One servo closes a small gripper on 28 mm plastic blocks of up to 17 g. This finger sits on the servo and drives its partner.

Datum: the servo's axis and its horn's upper face, z 0; x points to the tip when shut, y outward. The horn has a 6.9 mm hub and one arm, 1.5 mm thick and 19.4 mm long, tapering to 4 mm. Round its screw hole, the upper face has a cup 4.2 mm wide and 0.4 mm deep. Its angle under the finger is free. A 2 × 7 mm pan-head screw enters the shaft, whose end is at z −1.3.

The partner turns about y −16 on teeth of module 1, 20°, 16 to the full circle, from z −3.2 to 2.8. When shut, one of its teeth points 9.5° to the tip side of the line of centres, and the pads meet at y −8. Each finger opens by 60°.

The forearm's top is at z −5.2 and ends at x 12. Under the hub, the servo's gear tower rises to z −4.1. Stall torque is 0.18 N m. Dry rooms, 50 a year.

If the partner alone is blocked, the teeth take all the torque: 0.177 / 0.008 = 22 N. The finger is 4.4 mm thick, but the teeth that mesh reach 1.6 mm lower, to 6 mm. That gives about 22 / (6 × 0.3) = 12 MPa, which PLA printed flat can carry. Only the arc that meshes has these deeper teeth.

The horn's arm fits wholly into a recess 1.6 mm deep with 0.1 mm a side, so the recess drives the finger. It lies at 13°, along the finger's body. One screw clamps finger and horn on the shaft, its head flush in a 4.2 mm counterbore.

The pad runs from x 27.8 to 36.8 and is 8.6 mm deep, for a taller hold on the block. Behind it the inner edge is hollowed, so the block's side has room. The teeth are turned ahead by 0.4°, which closes most of the gap at the driving flanks as the pads meet. It prints on its top face with light infill, because it sits at the end of the arm.

The model, in build123d:

```python
"""Driven finger. Here z 0 is its underside, 1.6 mm below the brief's datum, the horn's upper face."""

import math
from build123d import *

HORN_Z = 26.6  # on the servo
HORN_HUB_D = 6.9
HORN_H = 3.7
HORN_REACH = 19.4
HORN_TIP_D = 4
HORN_CUP_D, HORN_CUP = 4.2, 0.4
HORN_TOP = HORN_Z + HORN_H
SCREW_CLEAR, HEAD_ROOM_D, HEAD_ROOM = 2.2, 4.2, 1.7  # for a 2 mm screw and its pan head
HORN_PLAY = 0.2
KEY_PLAY = 0.1
LEAD_IN = 0.3
GRIP_Z = -19
MODULE, TEETH, PRESSURE_ANGLE, BACKLASH, GEAR_CENTRES = 1, 16, 20, 0.15, 16
IDLER_PHASE, TOOTHED = 9.5, (90, 345)  # the first tooth; the arc that has teeth
FLANK_LEAD = 0.4  # degrees: the driven teeth lead, so that most of the gap at the driving flanks is closed when the pads meet
MESHING, MESH_DROP = (185, 300), 1.6  # the teeth that carry load reach below the finger
FINGER_Z, FINGER_T, PAD_DROP = 9.7, 4.4, 4.2
FINGER_OUT, FINGER_HEEL, KNEE_X, TIP_X, TIP_W, PAD_L = 7.2, 2, 23, 36.8, 1.8, 9
FINGER_ROOT, FINGER_KNEE, FINGER_CHIN = (6, -2.4), (21.4, -0.6), (26, -4.7)  # the inner edge
FINGER_HORN_ANGLE = 13
DOWN = (Align.CENTER, Align.CENTER, Align.MAX)


def polar(r, degrees):
    return r * math.cos(math.radians(degrees)), r * math.sin(math.radians(degrees))


def span(x0, x1, y0, y1, z0, z1):
    return Solid.make_box(x1 - x0, y1 - y0, z1 - z0, Plane((x0, y0, z0)))


def horn_outline(arms, play=0.0):
    """The hub with a tapered arm for each (direction, reach)."""
    hub, tip = HORN_HUB_D / 2 + play, HORN_TIP_D / 2 + play
    with BuildSketch() as outline:
        for direction, reach in arms:
            length = reach - HORN_TIP_D / 2
            touch = math.degrees(math.acos((hub - tip) / length))
            x, y = polar(tip, touch)
            with BuildSketch(mode=Mode.PRIVATE) as arm:
                with BuildLine():
                    ThreePointArc(polar(hub, touch), (-hub, 0), polar(hub, -touch))
                    Line(polar(hub, -touch), (length + x, -y))
                    ThreePointArc((length + x, -y), (length + tip, 0), (length + x, y))
                    Line((length + x, y), polar(hub, touch))
                make_face()
            add(arm.sketch, rotation=direction)
    return outline.sketch


SINGLE_ARM = [(0, HORN_REACH)]


def horn_recess(arms, depth, play=HORN_PLAY):
    """The room for a horn from z = 0 upward, with a lead-in at its mouth."""
    with BuildPart() as recess:
        extrude(horn_outline(arms, play), amount=depth)
        for arm in arms:
            loft([horn_outline([arm], play + LEAD_IN), Pos(0, 0, LEAD_IN) * horn_outline([arm], play)], ruled=True)
    return recess.part


def tooth_outline():
    """One involute tooth along +x."""
    pitch, angle = MODULE * TEETH / 2, math.radians(PRESSURE_ANGLE)
    base, tip, root = pitch * math.cos(angle), pitch + MODULE, pitch - 1.25 * MODULE
    involute = lambda r: math.tan(math.acos(base / r)) - math.acos(base / r)
    half = lambda r: math.degrees((math.pi * MODULE - BACKLASH) / 4 / pitch + involute(pitch) - involute(r))
    radii = [base + (tip - base) * k / 4 for k in range(5)]
    with BuildSketch() as tooth:
        with BuildLine():
            for side in (1, -1):
                Polyline((0, 0), polar(root, side * (half(base) + 1)), polar(base, side * half(base)))
                Spline(*[polar(r, side * half(r)) for r in radii])
            ThreePointArc(polar(tip, half(tip)), (tip, 0), polar(tip, -half(tip)))
        make_face()
    return tooth.sketch


def finger_blank(phase):
    """A finger with its toothed hub; the underside ramps down to a deep pad."""
    pad, step = -GEAR_CENTRES / 2, 360 / TEETH
    teeth = [angle for angle in (phase + k * step for k in range(TEETH)) if TOOTHED[0] < angle < TOOTHED[1]]
    meshing = [angle for angle in teeth if MESHING[0] < angle < MESHING[1]]
    with BuildPart() as finger:
        with BuildSketch(Plane.XY.offset(-PAD_DROP)):
            Polygon((0, 0), FINGER_ROOT, FINGER_KNEE, FINGER_CHIN, (TIP_X - PAD_L, pad), (TIP_X, pad), (TIP_X, pad + TIP_W), (KNEE_X, FINGER_OUT), (-FINGER_HEEL, FINGER_OUT), align=None)
        extrude(amount=PAD_DROP + FINGER_T)
        chamfer(finger.edges().group_by(Axis.Z)[-1], LEAD_IN)
        with BuildSketch(Plane.YZ):
            Polygon((pad + TIP_W, -PAD_DROP), (FINGER_OUT, -PAD_DROP), (FINGER_OUT, 0), (FINGER_KNEE[1], 0), align=None)
        extrude(amount=TIP_X, both=True, mode=Mode.SUBTRACT)
        add(span(-TIP_X, FINGER_KNEE[0], pad, FINGER_OUT, -PAD_DROP, 0), mode=Mode.SUBTRACT)
        with BuildSketch() as wheel:
            Circle(MODULE * (TEETH / 2 - 1.25))
            for angle in teeth:
                add(tooth_outline(), rotation=angle)
        extrude(amount=FINGER_T)
        with BuildSketch():
            add(wheel.sketch)
            Polygon((0, 0), *[polar(GEAR_CENTRES, angle) for angle in (meshing[0] - step / 2, *meshing, meshing[-1] + step / 2)], align=None, mode=Mode.INTERSECT)
            Circle(HORN_HUB_D / 2 + HORN_PLAY + 2 * LEAD_IN, mode=Mode.SUBTRACT)
        extrude(amount=-MESH_DROP)
    return finger.part


floor = GRIP_Z + HORN_TOP - FINGER_Z
with BuildPart() as finger:
    add(finger_blank(IDLER_PHASE + 180 / TEETH - FLANK_LEAD))
    # the horn's recess, which takes the whole thickness of its arm, and a spigot that fills its cup
    add(horn_recess(SINGLE_ARM, floor, KEY_PLAY), rotation=(0, 0, FINGER_HORN_ANGLE), mode=Mode.SUBTRACT)
    with Locations((0, 0, floor)):
        Cylinder(HORN_CUP_D / 2 - HORN_PLAY, HORN_CUP, align=DOWN)
    # a black screw, flush with the top, clamps hub and horn on the shaft
    with Locations((0, 0, FINGER_T)):
        CounterBoreHole(SCREW_CLEAR / 2, HEAD_ROOM_D / 2, HEAD_ROOM)

result = finger.part
```
